A toy robot's small motor lies in a round plastic housing made of two halves, and this part closes the open end and stops the 18 g motor from sliding back. Along the motor's axis from its front face, the motor's rear boss, 10 mm across, ends at 27.0 mm, and the housing's end wall runs from 28.8 to 30.4 mm. The wall has a slot 8.3 mm wide, open at the joint between the halves, 8 mm to one side of the axis, and ending 2.05 mm past the axis; a tongue 7.8 mm wide on the other half fills it to 2.1 mm short of the axis. The housing's end is about 25 mm across. It is used indoors and must go in without a fastener; 60,000 are needed a year.

The slot and tongue leave a window about 8 by 4 mm on the motor's axis, so the cap can be trapped there when the halves close. I give it a stem 8 by 4 mm with a plate at each end.

The inner plate is 12 by 10 mm, wider than the slot, and its face stands 0.05 mm behind the motor's boss. The outer plate is a 24 mm disc, which covers the slot and nearly the whole end. The two are 1.85 mm apart and straddle the 1.6 mm wall.

ABS from a plain two-plate mould suits the volume. The mould parts through the middle of the stem, and both sides draw straight out, so the gap between the plates needs no side core. A rib 10 mm wide stands 2 mm out of the disc.

The model, in CadQuery:

```python
"""Motor cap."""

import cadquery as cq

WALL = 1.6
DRAFT = 0.7
MOTOR_FRONT = 16.5
MOTOR_LENGTH = 25
HOUSING_SPAN = (8, 46.9)


def pad(x0, x1, width, height):
    """A block, true to size at z = 0, drawn upward with draft."""
    return (
        cq.Workplane("XY")
        .center((x0 + x1) / 2, 0)
        .rect(x1 - x0, width)
        .extrude(height, taper=DRAFT)
    )


def make_motor_cap():
    """Closes the motor's housing; drawn along the motor's axis, X, whose zero lies 16.5 mm ahead of the motor's front face."""
    end = HOUSING_SPAN[1]
    half = (
        pad(end + 0.05, end + 2.3, 26, 12.5)
        .union(pad(MOTOR_FRONT + MOTOR_LENGTH + 2.05, end - WALL - 0.2, 12, 5))
        .union(pad(end - 2.5, end + 1, 8, 2))
        .union(pad(end + 1, end + 4.3, 10, 1.2))
    )
    bore = cq.Workplane("YZ").circle(24 / 2).extrude(end + 5)
    return half.union(half.mirror("XY")).intersect(bore)


result = make_motor_cap()
```
